- A non-return valve for the suction mouth of a pool robot: suction opens it, and it falls shut to keep the dirt in when the pumps stop or the machine is lifted out.
- Datum: centre of the mouth, 180 × 30 mm, in a flat plate that reaches 21 mm ahead, 37 mm behind and 96 mm to each side, its edges rounded by 2 mm.
- Three screws stand 27 mm behind the centre, at 0 and ±70 mm. They hold an ABS bar, 182 × 11 mm and 2 mm thick, over the part. The bar's 5.2 mm collars keep it 1.2 mm above the plate.
- Opening: about 70°, by the flow through the mouth alone: 11 m³/h with the fine filter fitted, 18 m³/h without it.
- Closed: up to 200 mm of water stands on it.
- Leaves, sand, chlorine. 100,000 a year.

It must bend easily along one line and stay stiff everywhere else. A single pressed silicone sheet does both without a hinge pin that sand could jam.

The sheet is 190 × 54 mm and 1.5 mm thick, and overlaps the mouth by 5 mm at the front and sides. Alone it would be pushed through the mouth: 200 mm of water puts 2 kPa on a 30 mm span. Thirteen ribs, 5 mm high at 15 mm pitch, bridge that span and should hold the sag to about 1 mm.

Behind the ribs a groove thins the sheet to 0.8 mm, and there it bends. The underside stays flat, as the sealing face.

Three 5.4 mm holes pass the bar's collars. With the bar 1.2 mm above the plate, the 1.5 mm sheet is squeezed by a fifth at the screws, however hard they are driven. Between them the bar bows and squeezes it less, but still keeps it down.

CAD program (CadQuery, mm):

```python
"""Inlet flap. Its ribs bridge the mouth, and sag 1 mm under the water that stands on them when the robot is lifted; it bends in the groove behind them.

The origin is the middle of the sheet's underside, 7 mm behind the mouth's centre; y points to the rear and z up.
FLAP_Y, FLAP_HINGE and FLAP_SCREWS count y from the robot's origin, 54 mm ahead of the mouth's centre."""

import cadquery as cq

FLAP, FLAP_Y, FLAP_HINGE, FLAP_SCREWS = (190, 54, 1.5), 61, 73, [(x, 81) for x in (-70, 0, 70)]
FLAP_COLLAR, FLAP_RIB, FLAP_RIBS, FLAP_RIB_PITCH, FLAP_WEB = (5.2, 1.2), (3, 5), 13, 15, 0.8


def across(corners, half=250):
    """A side view (y, z), drawn right across the robot."""
    return cq.Workplane("YZ").polyline(corners).close().extrude(half, both=True)


(length, width, t), (rib_t, rib_h), hinge = FLAP, FLAP_RIB, FLAP_HINGE - FLAP_Y
side = [(1 - width / 2, t), (hinge - 1.5, t), (hinge - 10, t + rib_h), (4 - width / 2, t + rib_h)]
ribs = (
    cq.Workplane("XY", origin=(0, 0, t))
    .rarray(FLAP_RIB_PITCH, 1, FLAP_RIBS, 1)
    .rect(rib_t + 0.4, 2 * width)
    .extrude(rib_h, taper=4)
    .intersect(across(side))
)
groove = across([(hinge - 1.3, t), (hinge - 0.8, FLAP_WEB), (hinge + 1.8, FLAP_WEB), (hinge + 2.3, t)])
flap = (
    cq.Workplane("XY")
    .rect(length, width)
    .extrude(t)
    .edges("|Z")
    .fillet(3)
    .faces(">Z")
    .workplane(origin=(0, 0, 0))
    .pushPoints([(x, y - FLAP_Y) for x, y in FLAP_SCREWS])
    .hole(FLAP_COLLAR[0] + 0.2)
    .union(ribs)
    .cut(groove)
)

result = flap
```
